- Lines the recess in a chiller's right wall where two hose couplings sit, and hides the inside of the machine.
- Datum: centre of the wall's window, and the wall's outer face.
- Window: 87.5 mm wide, 78 mm high, in a wall 1.21 mm thick.
- Couplings: 16 mm threaded shanks, 24 mm either side of centre, level with it. Their shoulders seat 6.5 mm in from the outer face.
- Bracket: a flat plate 7.71 mm in, through which the shanks also pass. It takes the hose forces.
- For service the wall lifts 23 mm and then moves off sideways, while couplings, bracket and this part stay. Leave 0.5 mm to the wall's inner face.
- The couplings can be as cold as -20 °C and sweat; water and glycol may drip when hoses are changed.
- Number: 1,500 a year.

The wall has to leave while this part stays, so it is a shallow tray behind the window and does not touch the wall. Its rims end 6.5 - 1.21 - 0.5 = 4.8 mm in front of its floor, which leaves the 0.5 mm gap.

Inside, the tray measures 87.5 × 78 mm, the same as the window. The rims so continue the window's edges inward, and a user sees a recess with only narrow gaps at its corners.

It is 1.21 mm DC01 steel, laser cut, bent on four sides and powder coated against drips. That thickness fills the space between the couplings' shoulders and the bracket, 7.71 - 6.5 mm. The coupling nuts therefore clamp tray and bracket together, and it needs no screws.

The two holes are 16.5 mm across, 0.5 mm over the shanks. The rims stop 3 mm short of the outer corners, so that neighbouring bends do not collide.

The part in CadQuery (millimetres):

```python
"""Port plate. Its origin is the window's centre on the front of the tray's floor, 6.5 mm in from the wall's outer face; Y points up, Z out of the machine."""

import cadquery as cq

SHEET = 1.21
PORT_RECESS = 6.5
PORT_WINDOW = (87.5, 78)
PORT_GAP = 0.5
PORT_PITCH = 48
BULKHEAD_HOLE = 16.5


def folded(plane, half, rim, reach, t=SHEET):
    """Sheet bent up at both sides of the plane's outline; reach is its extent each way across the plane."""
    radius = 2 * t
    return (
        cq.Workplane(plane)
        .moveTo(-half, rim)
        .lineTo(-half, radius - t)
        .tangentArcPoint((radius, -radius))
        .lineTo(half - radius, -t)
        .tangentArcPoint((radius, radius))
        .lineTo(half, rim)
        .lineTo(half - t, rim)
        .lineTo(half - t, radius - t)
        .tangentArcPoint((t - radius, t - radius))
        .lineTo(radius - half, 0)
        .tangentArcPoint((t - radius, radius - t))
        .lineTo(t - half, rim)
        .close()
        .extrude(reach, both=True)
    )


a, b, rim = PORT_WINDOW[0] / 2 + SHEET, PORT_WINDOW[1] / 2 + SHEET, PORT_RECESS - SHEET - PORT_GAP

ports = (
    cq.Workplane("XY")
    .pushPoints([(-PORT_PITCH / 2, 0), (PORT_PITCH / 2, 0)])
    .circle(BULKHEAD_HOLE / 2)
    .extrude(3, both=True)
)

result = folded("XZ", a, rim, b - 3).union(folded("YZ", b, rim, a - 3)).cut(ports)
```
